At the discharge end of a twin-rotor air compressor, 400 a year, this part closes the bearing housing, holds the bearings' outer rings endways and spreads their oil. Take the male shaft as origin, with x toward the female shaft at 77 mm and y up. The 62 mm outer rings end in 0.5 mm shims flush with the joint face, and the shafts, with 45 mm nuts, project 11.5 mm from it. M12 screws pass at x = -46 and 123, y = ±46, and an 8 mm drain leaves the housing at x = -12, y = -57. Oil comes by a G1/8 tube fitting from outside and has to reach both bearings and stand at their lowest rollers, whose centres are 23 mm below the shafts; at rest the space can reach 14 bar.

Two pockets, 54 mm across and 14 mm deep, clear the nuts and leave 2.5 mm beyond the shaft ends. Their rims overlap the 62 mm rings by 4 mm, except where the two oil grooves cut through each rim, and hold them through the shims.

The oil runs in grooves 10 mm wide and 8 mm deep in the joint face, so no long holes are drilled. The fitting opens into the upper groove, which feeds both pockets. A second groove, with its lower edge at y = -18, sets the oil level, and a channel leads the overflow to the drain.

The part is cast iron, sand-cast with 1.5° of draft from a parting at mid-thickness, then milled. It is 25 mm thick, which leaves 11 mm behind the pockets. As a clamped disc, that wall sees 0.75 x 1.4 x 27² / 11² = 6 MPa at 14 bar. If the pressure reached the whole joint, about 29,000 mm², each M12 screw would carry 10 kN.

The model, in FreeCAD:

```python
"""Bearing cover."""

import math

import FreeCAD as App
import Part
from FreeCAD import Vector

CENTRES = 77
AXES, MIDDLE = [(0, 0), (CENTRES, 0)], CENTRES / 2
BODY_R = 68
LUG_R = 15
PAD_W = 110
BOSS_X = 77
BOSS_W = 42
DRAFT = 1.5
STOCK = 3
CAST_BOSS = BOSS_X + STOCK + 1
SMALL_PAD = BODY_R + 10
CORNER_R = 4
BOLT_HOLE = 13.5
BOLTS = [(x, y) for x in (-46, CENTRES + 46) for y in (-46, 46)]
TAPER = (30, 62, 34.5)
LID_L = 25
TAIL = 12
RELIEF = 8
LID_DEEP = TAIL + 2
OIL_W = 10
OIL_DEEP = 8
OIL_IN = (MIDDLE, 16)
WEIR_Y = -13
RETURN = (-12, -57)
LID_GROOVES = [((0, y), (CENTRES, y)) for y in (OIL_IN[1], WEIR_Y)] + [((MIDDLE, WEIR_Y), (MIDDLE, -40)), ((MIDDLE, -40), RETURN)]
G18 = 9.728


def holes(d, points, depth):
    """Cutters for holes from the XY plane up into the piece."""
    return [Part.makeCylinder(d / 2, depth, Vector(x, y, 0)) for x, y in points]


def groove(a, b, width, depth):
    (ax, ay), (bx, by) = a, b
    length = math.hypot(bx - ax, by - ay)
    start, stop = Vector(ax, ay, 0), Vector(bx, by, 0)
    along = Vector(bx - ax, by - ay, 0) * (width / 2 / length)
    side = Vector(-along.y, along.x, 0)
    wire = Part.Wire([
        Part.LineSegment(start - side, stop - side).toShape(),
        Part.Arc(stop - side, stop + along, stop + side).toShape(),
        Part.LineSegment(stop + side, start + side).toShape(),
        Part.Arc(start + side, start - along, start - side).toShape(),
    ])
    return Part.Face(wire).extrude(Vector(0, 0, depth))


def section_arcs(pad=SMALL_PAD):
    """Arcs of the section, counterclockwise: x, y, radius (negative where hollow)."""
    r = CORNER_R
    reach = BODY_R + r
    left, right = (0, 0, BODY_R), (CENTRES, 0, BODY_R)

    # hollow corners on both sides of a lug
    lug_x, lug_y = BOLTS[1]
    lug_d = math.hypot(lug_x, lug_y)
    lug_angle = math.atan2(lug_y, -lug_x)
    spread = math.acos((reach**2 + lug_d**2 - (LUG_R + r) ** 2) / (2 * reach * lug_d))
    low, high = [
        (reach * math.cos(a), reach * math.sin(a))
        for a in (lug_angle - spread, lug_angle + spread)
    ]

    # hollow corners at the pad and at the boss
    pad_x = PAD_W / 2 + r - CENTRES / 2
    pad_y = math.sqrt(reach**2 - pad_x**2)
    boss_y = BOSS_W / 2 + r
    boss_x = -math.sqrt(reach**2 - boss_y**2)

    upper = [
        (CENTRES + low[0], low[1], -r),
        (CENTRES - lug_x, lug_y, LUG_R),
        (CENTRES + high[0], high[1], -r),
        right,
        (CENTRES + pad_x, pad_y, -r),
        (MIDDLE + PAD_W / 2 - r, pad - r, r),
        (MIDDLE - PAD_W / 2 + r, pad - r, r),
        (-pad_x, pad_y, -r),
        left,
        (-high[0], high[1], -r),
        (lug_x, lug_y, LUG_R),
        (-low[0], low[1], -r),
        left,
        (boss_x, boss_y, -r),
        (-CAST_BOSS + r, BOSS_W / 2 - r, r),
    ]
    return [right] + upper + [(x, -y, radius) for x, y, radius in reversed(upper)]


def outline(z, inset=0):
    """The section that the airend's castings share."""
    arcs = section_arcs()

    # direction of the outward normal where each arc leaves for the next
    normals = []
    for (ax, ay, ar), (bx, by, br) in zip(arcs, arcs[1:] + arcs[:1]):
        dx, dy = bx - ax, by - ay
        turn = math.acos(round((ar - br) / math.hypot(dx, dy), 9))
        normals.append(math.atan2(dy, dx) - turn)

    edges = []
    last = None
    for i, (x, y, radius) in enumerate(arcs):
        begin, end = normals[i - 1], normals[i]
        middle = begin + math.remainder(end - begin, 2 * math.pi) / 2
        p0, p1, p2 = [
            Vector(x + (radius - inset) * math.cos(a), y + (radius - inset) * math.sin(a), z)
            for a in (begin, middle, end)
        ]
        if last is None:
            last = p0
        elif last.distanceToPoint(p0) > 1e-4:
            edges.append(Part.LineSegment(last, p0).toShape())
            last = p0
        edges.append(Part.Arc(last, p1, p2).toShape())
        last = p2
    return Part.Wire(edges)


def casting(length):
    """Drafted both ways from a parting at half its length."""
    inset = length / 2 * math.tan(math.radians(DRAFT))
    sections = [outline(0, inset), outline(length / 2), outline(length, inset)]
    return Part.makeLoft(sections, True, True)


cover = casting(LID_L)
cover = cover.cut(holes(TAPER[1] - RELIEF, AXES, LID_DEEP))
for a, b in LID_GROOVES:  # oil falls into both bearings, and stands at their lowest rollers
    cover = cover.cut(groove(a, b, OIL_W, OIL_DEEP))
cover = cover.cut(holes(BOLT_HOLE, BOLTS, LID_L))
cover = cover.cut(holes(G18, [OIL_IN], LID_L))

result = cover.removeSplitter()
Part.show(result)
```
